This is the load-bearing body of a slot nut: it is rolled in edgewise through an aluminium profile's 6.2 mm mouth, then takes an M6 x 1 screw with 3,000 N of pull and must not turn with it. Measured from the underside of the lips, the lips rise 1.5 mm and the floor lies 4.0 to 4.3 mm below; the cavity is 11 mm wide, narrowing at 45 degrees to a 6.9 mm floor. The body also houses a 3.0 mm ball, kept captive with its tip 4.4 mm below that datum and free to retreat 0.9 mm, and a 2.9 mm spring behind it, seated 0.2 mm above the datum. Length is limited to 15 mm, with the screw within 5 mm of one end; 2,000,000 are needed a year, for fitting by bare hand in dry rooms, and the shop can't load pieces singly.

One section along the whole length suits cold-drawn bar, drilled and tapped while still in the bar and parted off last, so no piece is loaded singly. C45 drawn to 600 MPa yield is chosen for the thread load and stays soft enough to stake; nickel is enough for dry rooms.

The section is 8.0 mm wide to catch the lips and 4.2 mm high to roll in, with a round back. Its 5.8 x 0.7 mm neck sits in the mouth and stops rotation. The thread is 4.3 mm from one end, with a 6.5 mm countersink to lead the screw.

The ball's pocket, 3.1 mm wide and 3.7 mm deep, opens on the crown 3.3 mm from the other end. That leaves 0.5 mm of steel over it and 1.35 mm beside the thread, in a length of 13.5 mm. Two lips 2.2 mm wide, staked from the crown to 2.75 mm apart, hold the 3.0 mm ball. End edges are rounded 0.15 mm to spare fingers and profile.

The part in build123d (millimetres):

```python
"""Body. The nut. Until it is staked, the pocket is open to its full width."""

from math import acos, atan2, degrees, hypot, radians, sin, tan
from build123d import *

LENGTH = 13.5
WIDTH = 8.0
HEIGHT = 4.2  # upper limit: the most that rolls in between lips and floor
CROWN_R = 3.0
FLANK_R = 6.0  # flatter than the crown, to pass the slot's flanks
NECK_W = 5.8
NECK_H = 0.7
SHOULDER_R = 0.2  # leaves 0.7 of flat under each lip
NECK_R = 0.2
ROOT_R = 0.1
END_R = 0.15  # tumbled edges
SHOULDER_Z = HEIGHT - NECK_H
THREAD_D = 6.0
THREAD_FROM_END = 4.3
SINK_D = 6.5
SINK_ANGLE = 90
THREAD_X = LENGTH / 2 - THREAD_FROM_END
BALL_D = 3.0
STROKE = 0.9  # the free ball stands out so far, set by its seat in the staking punch
POCKET_D = 3.1
POCKET_DEPTH = 3.7
POCKET_FROM_END = 3.3
LIP_ANGLE = 20  # lean of the two staked lips
LIP_W = 2.2
STAKE_D = 3.8  # edge of the hollow punch, which bites two crescents into the crown
STAKE_ANGLE = 40
STAKE_DEPTH = 0.35
POCKET_X = POCKET_FROM_END - LENGTH / 2
BALL_Z = BALL_D / 2 - STROKE
LIP_APEX = BALL_Z - BALL_D / 2 / sin(radians(LIP_ANGLE))  # the lips lie on a cone that touches the ball
LIP_H = LIP_APEX + POCKET_D / 2 / tan(radians(LIP_ANGLE))


def flank_centre():
    """The centre of the flank's arc, which is tangent to the crown and to the shoulder's rounded edge."""
    across, up = WIDTH / 2 - SHOULDER_R, SHOULDER_Z - SHOULDER_R - CROWN_R
    span, to_crown, to_edge = hypot(across, up), FLANK_R - CROWN_R, FLANK_R - SHOULDER_R
    angle = atan2(up, across) + acos((span**2 + to_crown**2 - to_edge**2) / (2 * span * to_crown))
    return Vector(0, CROWN_R) + Vector(to_crown, 0).rotate(Axis.Z, degrees(angle))


def bar_section():
    """The round back, its crown on the origin, with the shoulders and the neck on top."""
    with BuildSketch() as section:
        with Locations((0, SHOULDER_Z)):
            Rectangle(2 * WIDTH, WIDTH, align=(Align.CENTER, Align.MAX))
        centre = flank_centre()
        for side in (-1, 1):
            with Locations((side * centre.X, centre.Y)):
                Circle(FLANK_R, mode=Mode.INTERSECT)
        fillet(section.vertices().sort_by(Axis.Y)[0], CROWN_R)
        with Locations((0, SHOULDER_Z)):
            Rectangle(NECK_W, NECK_H, align=(Align.CENTER, Align.MIN))
        _, *roots, _ = section.vertices().group_by(Axis.Y)[-2].sort_by(Axis.X)
        fillet(roots, ROOT_R)
        left, *_, right = section.vertices().sort_by(Axis.X)
        fillet([left, right], SHOULDER_R)
        fillet(section.vertices().group_by(Axis.Y)[-1], NECK_R)
    return section.sketch


staked = True

with BuildPart() as body:
    with BuildSketch(Plane.YZ):
        add(bar_section())
    extrude(amount=LENGTH / 2, both=True)
    fillet(body.faces().filter_by(Axis.X).edges(), END_R)

    with Locations((THREAD_X, 0, HEIGHT)):
        CounterSinkHole(THREAD_D / 2, SINK_D / 2, counter_sink_angle=SINK_ANGLE)

    # Ball pocket; the metal from the punch's two crescents becomes the lips that keep the ball
    wall = POCKET_D / 2
    wall_from = LIP_H if staked else LIP_APEX
    with BuildSketch(Plane.XZ.shift_origin((POCKET_X, 0, 0))):
        Polygon((0, LIP_APEX), (wall, wall_from), (wall, POCKET_DEPTH), (0, POCKET_DEPTH), align=None)
        if staked:
            with Locations((STAKE_D / 2, STAKE_DEPTH)):
                Triangle(A=STAKE_ANGLE, b=2 * STAKE_DEPTH, c=2 * STAKE_DEPTH, align=(Align.CENTER, Align.MAX))
    revolve(axis=Axis((POCKET_X, 0, 0), (0, 0, 1)), mode=Mode.SUBTRACT)

    # At the sides the back falls away from the punch, and the wall stays as drilled
    with BuildSketch(Pos(POCKET_X, 0)):
        Circle(wall)
        Rectangle(2 * POCKET_D, LIP_W, mode=Mode.SUBTRACT)
    extrude(amount=LIP_H, mode=Mode.SUBTRACT)

result = body.part
```
